Hot air from a generator's engine leaves through a duct and then a grille in the case. The engine, with its duct, shakes on rubber mounts; the grille stands still. Something must close the gap between them, or hot air gets back into the case.

- Duct mouth: 152 mm wide, 157 mm high, corners R4, with a flat face round it at least 11 mm wide.
- Grille: a collar faces the duct. Its edge, 1.9 mm thick, runs round the mouth between 5.2 and 7.1 mm outside the mouth's edge.
- Distance from duct face to collar at rest: 5 to 7 mm, varying across the width.
- Movement: up to 2 mm in any direction.
- Air at about 90 °C.
- Exhaust pipe: 14 mm across, it runs out through the mouth, about 9 mm below the mouth's upper edge, and moves with the duct. Its wall can pass 300 °C.
- It must not stiffen the engine's mounting.
- 50,000 a year.

A soft foam frame follows the movement without carrying the engine's vibration into the case. The grade must stand 90 °C for the product's life, and far more at the top, where the exhaust pipe runs about 10 mm from the foam. Ordinary polyurethane foam could char or burn there, so the frame needs an extra-soft silicone foam rated for 200 °C and UL 94 V-0, with a silicone adhesive. A steel-rule die cuts it from sheet in one stroke, and it is glued to the duct's face.

The sheet is 10 mm thick. At rest the collar presses 3 to 5 mm into it. If the duct draws back 2 mm, the widest gap is 9 mm and the foam still touches; if it comes 2 mm closer, 3 mm remain. For the seal to last, the foam may take a set of no more than 1 mm where it is pressed from 10 to 7 mm, a third of the squeeze.

The frame is 10 mm wide and starts 1 mm outside the mouth, so it does not hang into the air stream. The collar then lands near the middle of the band, with about 4 mm of foam on either side, twice the sideways movement. A 10 mm web is also wide enough to handle without tearing.

The part in FreeCAD (millimetres):

```python
"""Duct seal. x runs across and y up; the origin is on the mouth's centre line, 108 mm below its lower edge."""

import FreeCAD as App
import Part
from FreeCAD import Vector

DUCT_MOUTH = (76, 108, 265)
SEAL_T = 10


def duct_mouth(grow):
    half, low, high = DUCT_MOUTH
    block = Part.makeBox(
        2 * (half + grow),
        high - low + 2 * grow,
        SEAL_T,
        Vector(-half - grow, low - grow, 0),
    )
    corners = [e for e in block.Edges if e.BoundBox.ZLength > SEAL_T / 2]
    return block.makeFillet(4 + grow, corners)


outer = duct_mouth(11)
opening = duct_mouth(1)

result = outer.cut(opening)
Part.show(result)
```
